A strapped-on battery must not slide on the smooth top plate of a quadcopter when it flips or brakes. This pad lies between them. Datum: the frame's centre, midway between the four motors, x forward, in mm; everything is mirrored in y.

- The plate is 28 mm wide, and 34 mm from x = −40 to −32. Behind x = −44 it tapers from 29 mm to 22 mm at x = −69.
- Triangular openings to leave free: (1.7, 1) (1.7, 10.8) (11.2, 1); (6.2, 10.5) (24.2, 10.5) (15.2, 1.7); (19.7, 1) (28.5, 9.8) (37.3, 1). The same three are repeated at −x.
- A cable window runs from x = −68, where y = ±4.9, to x = −44, where y = ±7, and ends in a point at x = −40.5.
- Screw heads of 6 mm lie at (−35.7, ±10.2).
- The battery is 75 × 35 mm and presses with up to 18.5 N.
- 500 a year.

Grip comes from soft rubber with a tread. I take 1.5 mm sheet, laser-cut to outline and engraved in the same setting, so no tool is needed. An adhesive back holds it.

The tread is two sets of grooves at ±45°, 0.3 mm wide and 0.3 mm deep, which meet the centreline every 3 mm. The diamonds between them have edges against sliding in both directions.

The pad follows the plate's edge and repeats its openings, so it adds no mass over holes. At the front a V-shaped notch ends it short of the third pair of triangles. At the rear it forks round the cable window into two tails that reach x = −69. Holes of 6.5 mm clear the two screw heads, so those screws come out with the pad in place.

The model, in CadQuery:

```python
"""Battery pad."""

import math
import cadquery as cq

PAD_T = 1.5
MID_POST = (35.7, 10.2)
WINDOW_R = 0.8
PAD_HALF = [(-40.5, 0, 2), (-44, 7, 1.5), (-69, 4.9, 0.5), (-69, 10.9, 0.5), (-44, 14.5, 3), (-40, 17, 2), (-32, 17, 2), (-28, 14, 2), (31.5, 14, 0.5), (17.5, 0, 0.5)]
TRUSS = [[(1.7, 1), (1.7, 10.8), (11.2, 1)], [(6.2, 10.5), (24.2, 10.5), (15.2, 1.7)], [(19.7, 1), (28.5, 9.8), (37.3, 1)]]  # one quarter
PAD_HOLE_D = 6.5
KNURL_PITCH, KNURL_ANGLE, KNURL_L, KNURL_W, KNURL_DEPTH = 3, 45, 60, 0.3, 0.3  # the pad's diamond tread; the pitch counts along x


def pair(x, y):
    return [(x, y), (x, -y)]


def whole(half):
    """A half outline and its mirror image."""
    return half + [(x, -y, r) for x, y, r in reversed(half) if y]


def outline(corners):
    """A closed wire through (x, y, radius) corners, each rounded to its own radius."""
    points, ends = [cq.Vector(x, y) for x, y, _ in corners], []
    for k, (p, (_, _, r)) in enumerate(zip(points, corners)):
        a, b = (points[k - 1] - p).normalized(), (points[(k + 1) % len(points)] - p).normalized()
        half = math.acos(a.dot(b)) / 2
        ends.append((p + a * (r / math.tan(half)), p + (a + b).normalized() * (r / math.sin(half) - r), p + b * (r / math.tan(half))))
    wire = cq.Workplane("XY").moveTo(ends[-1][2].x, ends[-1][2].y)
    for start, middle, end in ends:
        wire = wire.lineTo(start.x, start.y).threePointArc((middle.x, middle.y), (end.x, end.y))
    return wire.close()


def both_sides(windows):
    return [outline([(x, side * y, r) for x, y, r in window]) for window in windows for side in (1, -1)]


def truss_windows(aft, forward):
    rows = [[(way * x, y, WINDOW_R) for x, y in window] for way, count in ((-1, aft), (1, forward)) for window in TRUSS[:count]]
    return both_sides(rows)


def knurl_lines():
    """Where the tread's grooves cross the middle line."""
    xs, reach = [x for x, _, _ in PAD_HALF], max(y for _, y, _ in PAD_HALF)
    return [k * KNURL_PITCH for k in range(int((min(xs) - reach) / KNURL_PITCH), int((max(xs) + reach) / KNURL_PITCH))]


pad = outline(whole(PAD_HALF)).extrude(PAD_T)
for window in truss_windows(3, 2):
    pad = pad.cut(window.extrude(PAD_T))
pad = pad.cut(cq.Workplane("XY").pushPoints(pair(-MID_POST[0], MID_POST[1])).circle(PAD_HOLE_D / 2).extrude(PAD_T))

for angle in (KNURL_ANGLE, -KNURL_ANGLE):
    grooves = cq.Sketch().push([(x, 0) for x in knurl_lines()]).rect(KNURL_L, KNURL_W, angle=angle)
    pad = pad.cut(cq.Workplane("XY").workplane(offset=PAD_T - KNURL_DEPTH).placeSketch(grooves).extrude(KNURL_DEPTH))

result = pad
```
